Chips from a router's cutter are drawn off through this part, which hangs on the spindle's nose. Datum is the spindle's axis and the nose's lower face. The nose is 74 mm across and 18 mm high. The slide's face is 55 mm behind the axis. A spindle clamp stands 48 mm ahead of the axis, from 56 mm up, and a 38 mm suction hose with a cuff up to 48 mm across must pass it. With the brush rim off, a 21 mm spanner has to reach shaft flats 6 to 18 mm below the datum from the left. The rim hangs underneath, 22 mm down, on four 8 x 3 mm magnets at ±32, 80 ahead and ±36, 42 ahead, and on two 4 mm pins that rise 8 mm at ±32, 60 ahead. Workshop use with a warm nose, 40 a year.

Hollow, with a spigot, a collar and a window, this would need an expensive mould. For 40 a year I print it in PETG, on its flat underside, with support in the window, over which the ears and the collar's ends start in the air.

The collar is bored 74 mm with a 6 mm wall, slit at the rear left, and drawn tight by an M4 screw level with the middle of the nose. The ears are 14 mm deep, so 12 mm washers fit: 400 N on them presses with 4 MPa, which warm PETG stands for good. Where they meet the collar, though, the ears are each 7 mm thick and 23 mm high, and 400 N at a lever of 7 mm bends them with 15 MPa. Warm PETG creeps under that and the screw loses pull, so it must be tightened again after the first day's work and checked whenever the rim is off.

The spigot is 38 mm outside and 32 mm inside, 73 mm ahead of the axis. A 48 mm cuff then passes the clamp by 1 mm. The base is 100 mm wide and round at the back, 5 mm clear of the slide.

A window 17 mm high in the left side, 64 mm wide at its foot and 54 mm at its top, lets the spanner in. Its sloping flanks can guide a gate on the rim.

The pin holes open into 11 mm funnels, so the rim finds its seat when it is offered up 3 mm aside.

The model, in CadQuery:

```python
"""Dust shoe. The origin is on the spindle's axis, at the underside: 22 mm below the nose's lower face. The slide is toward +y."""

import math

import cadquery as cq

CORNER = 4  # radius of the base's front corners
CLEAR = {4: 4.5, 5: 5.5}
DOWEL_L = 16
NOSE_D = 74
SHOE_R = 50
SHOE_FRONT = 99
SHOE_T = 16
SHOE_COLLAR_D = 86
SHOE_H = 40
PORT_Y, PORT_D, PORT_BORE, PORT_H = -73, 38, 32, 35  # a hose cuff 48 across passes the clamp cap
WINDOW_FOOT = 64
WINDOW_TOP = 54
WINDOW_H = 17
EAR_ANGLE, EAR_R, EAR_END, EAR_W, EAR_Z, SHOE_SLIT = 155, 50, 57, 16, 31, 2  # slit collar
MAGNET_D, MAGNET_T, MAGNETS = 8, 3, [(-32, -80), (32, -80), (-36, -42), (36, -42)]
RIM_PINS, GLUE_GAP = [(-32, -60), (32, -60)], 0.15  # two dowels take the brush's drag off the magnets
PIN_HOLE, PIN_FUNNEL = 4.8, 11  # the funnels catch a rim that is offered 3 aside


def window_section(play):
    """The spanner's way, seen from the side; its sloping flanks lead the rim's gate in."""
    foot, top = WINDOW_FOOT / 2 - play, WINDOW_TOP / 2 - play
    return (
        cq.Workplane("YZ")
        .polyline([(-foot, 0), (foot, 0), (top, WINDOW_H - play), (-top, WINDOW_H - play)])
        .close()
    )


angle = math.radians(EAR_ANGLE)
ear = cq.Plane(origin=(0, 0, 0), xDir=(math.cos(angle), math.sin(angle), 0), normal=(0, 0, 1))

base = (
    cq.Workplane("XY")
    .box(2 * SHOE_R, SHOE_FRONT, SHOE_T, centered=(True, False, False))
    .translate((0, -SHOE_FRONT, 0))
    .edges("|Z and <Y")
    .fillet(CORNER)
    .union(cq.Workplane("XY").circle(SHOE_R).extrude(SHOE_T))
)

# spigot for a 38 mm suction hose
port = cq.Workplane("XY", origin=(0, PORT_Y, 0))
spigot = port.circle(PORT_D / 2).extrude(PORT_H).faces(">Z").edges().chamfer(1)

nose = (
    cq.Workplane("XY")
    .circle(NOSE_D / 2)
    .extrude(SHOE_H)
)
nose_lead = cq.Workplane(
    obj=cq.Solid.makeCone(NOSE_D / 2, NOSE_D / 2 + 1, 1, pnt=cq.Vector(0, 0, SHOE_H - 1))
)
slit = cq.Workplane(ear).box(2 * EAR_R, SHOE_SLIT, SHOE_H, centered=(False, True, False))
clamp_hole = (
    cq.Workplane(ear)
    .transformed(rotate=(90, 0, 0), offset=(EAR_R, 0, EAR_Z))
    .circle(CLEAR[4] / 2)
    .extrude(EAR_W / 2, both=True)
)

shoe = (
    base
    .union(cq.Workplane("XY").circle(SHOE_COLLAR_D / 2).extrude(SHOE_H))
    .union(cq.Workplane(ear).box(EAR_END, EAR_W, SHOE_H, centered=(False, True, False)))
    .union(spigot)
    .cut(cq.Workplane("XY", origin=(0, PORT_Y, 0)).circle(PORT_BORE / 2).extrude(PORT_H))
    .cut(nose)
    .cut(nose_lead)
    .cut(slit)
    .cut(clamp_hole)
    .cut(window_section(0).extrude(-2 * SHOE_R))
)

magnet_pockets = (
    cq.Workplane("XY").pushPoints(MAGNETS).circle(MAGNET_D / 2 + GLUE_GAP).extrude(MAGNET_T)
)
pin_holes = cq.Workplane("XY").pushPoints(RIM_PINS).circle(PIN_HOLE / 2).extrude(DOWEL_L / 2 + 1)
shoe = shoe.cut(magnet_pockets).cut(pin_holes)
for x, y in RIM_PINS:
    funnel = cq.Solid.makeCone(PIN_FUNNEL / 2, PIN_HOLE / 2, DOWEL_L / 4, pnt=cq.Vector(x, y, 0))
    shoe = shoe.cut(cq.Workplane(obj=funnel))

result = shoe
```
